Below the front plate of a welded transfer cart, the two side skirts end in free corners. One piece is wanted to tie these together across the front and close the gap.

Datum: the middle of the front plate's lower edge, on its inner face.

1. The front plate is 1,990 mm wide and 10 mm thick. The piece continues it downward, flush on the inside.
2. The skirts are 10 mm thick, with outer faces 865 mm to each side. Each ends against the piece's inner face, and has a level foot 139 mm below the datum that reaches from 10 to 44 mm inward. The skirt's corner before the foot is cut off at 45°, and behind the foot the skirt steps 36 mm down.
3. It may reach at most 170 mm down, and be no wider than the front plate.
4. No deck load passes through it, but it must not flap or bow between the skirts, 1.7 m apart.
5. People brush against it. The shop needs 60 a year.

A flat strip would meet the skirts' ends, but over 1.7 m it would be limp. So I fold its lower edge inward. The flange also gives each skirt's foot a seat to be welded to.

The piece is 6 mm S235, cut by laser and folded once with an 8 mm inside radius. It is 145 mm deep, so the flange's upper face lies at 139 mm, where the feet are. The flange is 48 mm over all and reaches 42 mm inward. Against bowing, the angle has a second moment of about 152,000 mm⁴, where the flat strip has 2,600: more than fifty times as much.

The upper edge is 1,990 mm wide like the front plate, and is butt-welded to it. The ends taper by 40 mm each toward the fold. People brush against the piece, and if only the tapers and the flange's inner edge were broken, the ends of the fold and of the flange would stay sharp. So the tapers stop 6 mm above the fold and run into its ends with a 20 mm radius, and one break of 0.5 mm goes down each taper and on round the ends of fold and flange. The flange's inner edge is broken by 0.5 mm too.

CAD program (build123d, mm):

```python
"""Apron. A bent cross tie under the front plate. Its inner face lies on z = 0 and its upper edge on y = 0."""

from build123d import *

DECK_TOP = 790
PLATE = 10
UNDER = DECK_TOP - PLATE
EDGE_BREAK = 0.5  # ground off the frame's cut edges where a hand or a lead meets them
END_W = 1990
END_H = 280
APRON_T, APRON_LOW, APRON_TAPER, APRON_R = 6, 355, 40, 8
APRON_FLANGE = 48  # turned in under the ends of the skirts

deep = UNDER - END_H - APRON_LOW
taper_h = deep - 2 * APRON_T - APRON_R  # the tapers stop a sheet's thickness above the fold
with BuildPart() as apron:
    with BuildSketch(Plane.YZ) as section:
        Polygon((0, 0), (0, APRON_T), (-deep, APRON_T), (-deep, APRON_T - APRON_FLANGE), (APRON_T - deep, APRON_T - APRON_FLANGE), (APRON_T - deep, 0), align=None)
        fillet(section.vertices().sort_by_distance((-deep, APRON_T))[0], APRON_R + APRON_T)
        fillet(section.vertices().sort_by_distance((APRON_T - deep, 0))[0], APRON_R)
    extrude(amount=END_W / 2 - APRON_TAPER, both=True)
    with BuildSketch():
        Polygon((-END_W / 2, 0), (APRON_TAPER - END_W / 2, -taper_h), (END_W / 2 - APRON_TAPER, -taper_h), (END_W / 2, 0), align=None)
    extrude(amount=APRON_T)
    fillet(apron.edges().filter_by(Axis.Z).group_by(Axis.Y)[-2], 20)  # so that the tapers' chamfers run on round the ends of fold and flange
    tapers = apron.edges().filter_by(Plane.XY).filter_by(lambda edge: abs(edge.center().X) > END_W / 2 - APRON_TAPER + 1)
    chamfer(tapers + apron.edges().group_by(Axis.Z)[0], EDGE_BREAK)

result = apron.part
```
